This cover closes the top of a robot's hull, 440 mm wide and 940 mm long, against rain and hose spray, and comes off for service. From the centre line (plus to the robot's left) and front edge, the foam-sealed frame below has M6 threads at (±68 and ±204, 15), (±58 and ±174, 925) and (±204; 264, 387, 633, 756), and M8 threads at (±204; 141, 510, 879); at each thread a steel washer, 1.6 mm thick, lies in the foam and takes the load. Two rails, 32 mm wide, stand along the sides over that frame and bring down 1,000 N; an antenna at (−174, 816) and a cable gland at (95, 510) have M16 stems, a stop button at (0, 885) has a 22 mm one, and the yearly need is 30.

The rails stand directly over the frame, so their 1,000 N passes through the clamped edge and the washers in the foam, and the cover itself carries little. A flat 3 mm sheet of 5052-H32 does that job. It weighs 3.3 kg, where steel of the same thickness would weigh 9.7 kg, and one person lifts it off easily.

It is laser-cut and powder coated, with no folds, so the whole edge lies flat on the foam. Sixteen 6.6 mm and six 9 mm holes match the frame's threads, and no two neighbours along an edge are more than 136 mm apart. The antenna and gland get 16.3 mm holes, and the button 22.3 mm. The corners are rounded to 2 mm.

The model, in OpenSCAD:

```openscad
// Deck. x runs to the robot's left from the centre line, y to the rear; y = 0 lies 500 mm behind the front edge.

$fn = 96;

// ISO 273 medium
CLEAR_M6 = 6.6;
CLEAR_M8 = 9;

function row_of(middle, step, count) = [for (k = [0 : count - 1]) middle + (k - (count - 1) / 2) * step];

function grid_of(xs, ys) = [for (x = xs, y = ys) [x, y]];

HULL_W = 440;
HULL_FRONT = -500;
HULL_REAR = 440;
HULL_R = 2;
WALL = 3;
SCREW_X = 204;  // the rows of screws along the hull's edges
DECK_SCREWS = concat(
    grid_of(row_of(0, 2 * SCREW_X / 3, 4), [HULL_FRONT + 15]),
    grid_of(row_of(0, 116, 4), [HULL_REAR - 15])
);
STOP_AT = [0, 385];  // the stop button, pressed from above
PANEL_HOLE = 22.3;
ANTENNA_AT = [-174, 316];
DECK_GLAND_AT = [95, 10];
GLAND_HOLE = 16.3;
RAIL_Y = 10;
RAIL_BOLTS_Y = row_of(RAIL_Y, 369, 3);
RAIL_SCREWS_Y = [for (y = row_of(RAIL_Y, 123, 7)) if (len(search(y, RAIL_BOLTS_Y)) == 0) y];

// Round holes, to be cut from a flat profile.
module holes(points, d) {
    for (p = points)
        translate(p)
            circle(d = d);
}

linear_extrude(WALL)
    difference() {
        offset(r = HULL_R)
            offset(delta = -HULL_R)
                translate([-HULL_W / 2, HULL_FRONT])
                    square([HULL_W, HULL_REAR - HULL_FRONT]);
        holes(concat(DECK_SCREWS, grid_of([-SCREW_X, SCREW_X], RAIL_SCREWS_Y)), CLEAR_M6);
        holes(grid_of([-SCREW_X, SCREW_X], RAIL_BOLTS_Y), CLEAR_M8);
        holes([ANTENNA_AT, DECK_GLAND_AT], GLAND_HOLE);
        holes([STOP_AT], PANEL_HOLE);
    }
```
